We need a stiffener, one each side, under the base plate of a floor-cleaning robot. It carries knocks from the front caster's bracket back to a cross beam. 600 a year, in splashed detergent.

Datum: rear edge of the bracket, centreline, underside of the 4.76 mm steel plate.
- Bracket walls: 57.2 to 62 mm off centre, ending at 0.
- Beam: front face 241 mm behind, 32 mm deep, welded to the plate.
- Caster: up to 1.5 kN upward, 33 mm ahead, shared by both stiffeners.

A brush deck rises between them. Raised, it puts:
- a 19 mm cross tube 42.6 mm behind, its centre 34.4 mm below the plate;
- two walls 57 mm off centre, 108 to 154 mm behind, almost touching the plate, with screw ends reaching in to 49 mm;
- an actuator within 18.5 mm of centre, 120 to 196 mm behind.

The stiffener must start at the bracket wall yet pass inside the deck's raised walls. I turn it inward by 9°. At the screw ends its outer face is then about 41 mm off centre, and it still clears the actuator by 6 mm.

It is a flat laser-cut blank of 6.35 mm S235, 243 mm long, welded on edge and powder-coated with the base. At the beam each rib sees 750 N × 274 mm = 206 N m. A 30 mm deep rib with a 40 mm strip of the plate as its flange has a modulus of about 1.83 cm³, so 112 MPa, half of yield.

At the front it is 35 mm deep. Over the cross tube it is relieved to 22 mm, which leaves about 3 mm of air; 20 mm radii keep that relief free of notches. The upper rear corner is cut off by 6 mm to clear the weld between beam and plate.

The model, in build123d:

```python
"""Nose rib, drawn before its inward turn of 9 degrees.

x = 0 is the middle of its thickness, 58.8 mm off the robot's centreline at the front end; y runs rearward from that end, and z = 0 is the plate's underside.
"""

import math
from functools import cache
from build123d import *

T48 = 4.76
T64 = 6.35
TUBE = 31.75
BEAM_Y = (-40, 250)
CASTERS = [(0, -352), (215, 200), (-215, 200)]
CASTER_BOX_Y = (-44, 55)
NOSE_RIB_H, NOSE_RIB_TURN, NOSE_RIB_SNIPE, STAY_RELIEF, STAY_RELIEF_H, STAY_RELIEF_R = (35, 30), 9, 6, (36, 52, 90), 22, 20
NOSE_RIB_Y = CASTERS[0][1] + CASTER_BOX_Y[1] + (T48 - T64 / 2) * math.tan(math.radians(NOSE_RIB_TURN))


def polar(radius, angle):
    return radius * math.cos(math.radians(angle)), radius * math.sin(math.radians(angle))


def level_edges(part, z):
    return part.edges().filter_by_position(Axis.Z, z - 0.01, z + 0.01)


def outline(plane, corners, radius=0):
    with BuildSketch(plane) as sketch:
        Polygon(*corners, align=None)
        if radius:
            fillet(sketch.vertices(), radius)
    return sketch.sketch


@cache
def make_nose_rib():
    # Carries the front caster's knocks from its bracket's wall to the cross beam, and is relieved over the raised deck's upper stay
    (front, deep), (start, end, run_out), (cos, sin) = NOSE_RIB_H, STAY_RELIEF, polar(1, NOSE_RIB_TURN)
    length = (BEAM_Y[0] - TUBE / 2 - NOSE_RIB_Y - T64 / 2 * sin) / cos
    corners = [(0, 0), (0, -front), (start, -STAY_RELIEF_H), (end, -STAY_RELIEF_H), (run_out, -deep), (length, -deep), (length, -NOSE_RIB_SNIPE), (length - NOSE_RIB_SNIPE, 0)]
    with BuildPart() as rib:
        extrude(outline(Plane.YZ, corners), T64 / 2, both=True)
        fillet(level_edges(rib, -STAY_RELIEF_H).filter_by(Axis.X), STAY_RELIEF_R)
    return rib.part


result = make_nose_rib()
```
